- What it does: grips and seals the top of a serological pipette in a pipette controller's nose, and leads its air to a filter.
- Pipettes: mouth ends of 4.8 to 8.0 mm, pushed in from below with 10 to 20 N and pulled out daily.
- Datum: the nose's floor, which has a 12.5 mm opening.
- Nose bore: 18.0 mm at the floor, 18.8 mm at height 40.7, wider above that.
- Filter: its flat shoulder is at height 50.6. A male Luer cone hangs from it, 8.5 mm long, 4.47 mm at the shoulder and 3.96 mm at the tip.
- With the nose unscrewed, the part must not drop out, but a fingertip should free it.
- Steam at 121 °C for 20 minutes; sometimes wetted by samples.
- 30,000 a year.

One soft part has to fit every mouth end, so the bore is a ladder of twelve ribs. Their crests narrow from 9.3 to 4.3 mm over the first 22 mm. An 8.0 mm end meets its size about 6 mm in, a 4.8 mm end about 20 mm in. Silicone takes the steam and stretches enough to grip.

The part is moulded on a core, and the grooves between ribs are only 0.25 mm deep, so that it strips off. Each rib has a 1 mm land to seal on.

Above the ribs a 3.2 mm airway leads to a socket for the Luer cone, 4.2 mm narrowing to 3.6 mm. That's about 0.3 mm tight on the cone. The length is 50.9 mm, so the filter squeezes the part 0.3 mm against the floor.

The body is 17 mm across at its foot and 17.8 mm just under the bead, about 1 mm less than the bore, and slides in freely. A 19 mm bead at height 40 is 0.2 mm tight in the bore. It holds the adapter until a finger lifts it about 1.5 mm, into the wider part.

The part in OpenSCAD (millimetres):

```openscad
// Adapter.

$fn = 96;

NOSE_END = -67;
NOSE_WALL = 1.9;
FILTER_SHOULDER = -14.5;
ADAPTER_D = 17;
ADAPTER_RIBS = 12;
RIB_PITCH = 2.75;
RIB_LAND = 1;
RIB_DEEP = 0.25;  // as much undercut as strips off the core
BEAD_D = 19;
BEAD_Z = 40;
// standard nose for serological pipettes
MOUTH_D = 9.3;
THROAT_D = 4.3;
TAPER_LONG = 22;
AIRWAY_D = 3.2;

long = FILTER_SHOULDER + 0.3 - NOSE_END - NOSE_WALL;  // squeezed 0.3 by the filter

function crest(z) = max(MOUTH_D + (THROAT_D - MOUTH_D) * z / TAPER_LONG,
                        THROAT_D - (z - TAPER_LONG) / 10) / 2;

// [up, out] from the foot of each rib
rib = [[0, 0], [RIB_LAND, 0], [RIB_LAND + 0.3, RIB_DEEP], [RIB_PITCH - 0.6, RIB_DEEP]];
ribs = [for (k = [0 : ADAPTER_RIBS - 1], p = rib)
    let (z = k * RIB_PITCH + p[0]) [crest(z) + p[1], z]];

module adapter() {
    rotate_extrude()
        polygon(concat(
            [
                [ADAPTER_D / 2, 0],
                [BEAD_D / 2 - 0.6, BEAD_Z - 1.4],
                [BEAD_D / 2, BEAD_Z - 0.4],
                [BEAD_D / 2, BEAD_Z + 0.4],
                [ADAPTER_D / 2, long],
                [2.1, long],
                [1.8, long - 9.5],  // grips a male Luer cone
                [AIRWAY_D / 2, long - 10],
                [AIRWAY_D / 2, ADAPTER_RIBS * RIB_PITCH]
            ],
            [for (i = [len(ribs) - 1 : -1 : 0]) ribs[i]]
        ));
}

adapter();
```
